At each end of a hospital robot a small camera watches the floor for steps. It needs a cover that also holds it: 600 a year.

- Datum: midway between two M3 clearance holes, 84 apart on a level line in a flat, upright skin 3.5 thick. Screws come from behind; an opening of 70 x 30 lies between them.
- Camera: 66 wide, 12 deep, 22 long along its view. It looks down, tilted outward by 20 degrees. The middle of its front face is 16.2 below the datum and 7.5 out from the skin. It is glued in.
- A projecting band begins 47 above the datum.
- The cover should stand out no further than the camera asks, since it adds to the robot's length.
- People brush past it, and it is wiped daily; nothing should come to rest on it.

Thin walls, blind screw bosses and a camera seat in one small piece call for injection moulding, and 600 a year carry a small tool. PC-ABS takes the knocks and is moulded in its final white.

The hood is a wedge, 100 wide, 49 high and 15.2 mm out, with 2 mm walls. Its underside is square to the camera's view, so the lens looks straight out. From the nose the top falls back steeply to 1.5 mm at the skin, and nothing stays lying on it.

The camera sets how far the hood stands out: at least 1 mm of room is left between it and the sloping wall. A hood 18 mm out would leave at least 3.3 mm empty there, and stand out about 3 mm further than the camera asks.

The camera's notch, 66.2 mm wide, runs through the underside to the open back. The tool therefore needs no slide; sides and bosses have draft.

Two bosses at ±42 mm take 2.9 x 9.5 tapping screws in pilots 9 mm deep. Through the 3.5 mm skin the screws reach 6 mm in, twice their diameter; 13 mm screws would reach 9.5 mm and strike the bottom. About 2 mm of plastic remains in front of them, so no screw shows or can be undone from outside.

The model, in FreeCAD:

```python
"""Camera hood."""

import math
import FreeCAD as App
import Part
from FreeCAD import Vector

BOND = 0.1
HOOD_W, HOOD_TOP, HOOD_NOSE, HOOD_Z, HOOD_OUT, HOOD_LIP, HOOD_WALL, HOOD_DRAFT = 100, 1143, 1099.9, 1094, 16, 1.5, 2, 2
HOOD_SCREW_X = 42
HOOD_SCREW_Z = 1113
FLOOR_CAMERA = (66, 12, 22)
SIDES = (-1, 1)


def grid(dx, dy, at=(0, 0)):
    """The corners of a rectangle; a pitch of 0 gives two points."""
    return sorted({(at[0] + i * dx / 2, at[1] + j * dy / 2) for i in SIDES for j in SIDES})


def beside(points, distance):
    """The polyline that runs this far to the left of points."""
    ways = [(Vector(*b, 0) - Vector(*a, 0)).normalize() for a, b in zip(points, points[1:])]
    lefts = [Vector(-w.y, w.x, 0) for w in ways]
    moved = [Vector(*p, 0) + (a + b) * (distance / (1 + a.dot(b))) for p, a, b in zip(points, lefts[:1] + lefts, lefts + lefts[-1:])]
    return [(p.x, p.y) for p in moved]


HOOD_ANGLE = math.degrees(math.atan2(HOOD_NOSE - HOOD_Z, HOOD_OUT))
HOOD_EYE = App.Placement(Vector(0, 0, 0), App.Rotation(Vector(1, 0, 0), 90 - HOOD_ANGLE)) * App.Placement(Vector(0, FLOOR_CAMERA[1] / 2 + 2, 0), App.Rotation())
HOOD_HOLES = grid(2 * HOOD_SCREW_X, 0, (0, HOOD_SCREW_Z))


def hood_body(sink=0):
    """z = 0 lies on the skin, y = 0 is the lower edge, 19 below the datum."""
    high, nose = HOOD_TOP - HOOD_Z, HOOD_NOSE - HOOD_Z
    section = beside([(-nose, -HOOD_OUT), (nose, HOOD_OUT), (2 * high - nose, 2 * HOOD_LIP - HOOD_OUT)], -sink)

    # the block starts below the lower edge, where the wedge trims it
    outlines = []
    for z in (0, HOOD_OUT):
        inset = z * math.tan(math.radians(HOOD_DRAFT))
        x, low, top = HOOD_W / 2 - sink - inset, inset - HOOD_WALL, high - inset
        outlines.append(Part.makePolygon([Vector(-x, low, z), Vector(x, low, z), Vector(x, top, z), Vector(-x, top, z), Vector(-x, low, z)]))
    block = Part.makeLoft(outlines, True, True)

    points = [Vector(-HOOD_W, y, z) for y, z in section]
    wedge = Part.Face(Part.makePolygon(points + points[:1])).extrude(Vector(2 * HOOD_W, 0, 0))
    ridge = Vector(0, *section[1])
    wedge = wedge.makeFillet(3 - sink, [e for e in wedge.Edges if (e.CenterOfMass - ridge).Length < 0.01])

    body = block.common(wedge).removeSplitter()
    if not sink:
        body = body.makeFillet(1.2, [e for e in body.Edges if abs(e.CenterOfMass.x) > HOOD_W / 2 - 2 and e.CenterOfMass.z > HOOD_LIP])
    return body


def hood_notch():
    """The camera looks out of this notch in the hood's underside."""
    width, length, depth = FLOOR_CAMERA[0] + 2 * BOND, 2 * FLOOR_CAMERA[1], HOOD_WALL + 1.2
    corner = Vector(-width / 2, FLOOR_CAMERA[1] / 2 + BOND - length, 1 - depth)
    return Part.makeBox(width, length, depth, corner).transformed(HOOD_EYE.toMatrix())


screws = [Vector(x, z - HOOD_Z, 0) for x, z in HOOD_HOLES]
cavity = hood_body(HOOD_WALL)
for p in screws:
    cavity = cavity.cut(Part.makeCone(2.8, 3.1, HOOD_OUT, p))

hood = hood_body().cut(cavity).cut(hood_notch())
for p in screws:
    hood = hood.cut(Part.makeCone(1.2, 1.1, 9, p))

result = hood.removeSplitter()
Part.show(result)
```
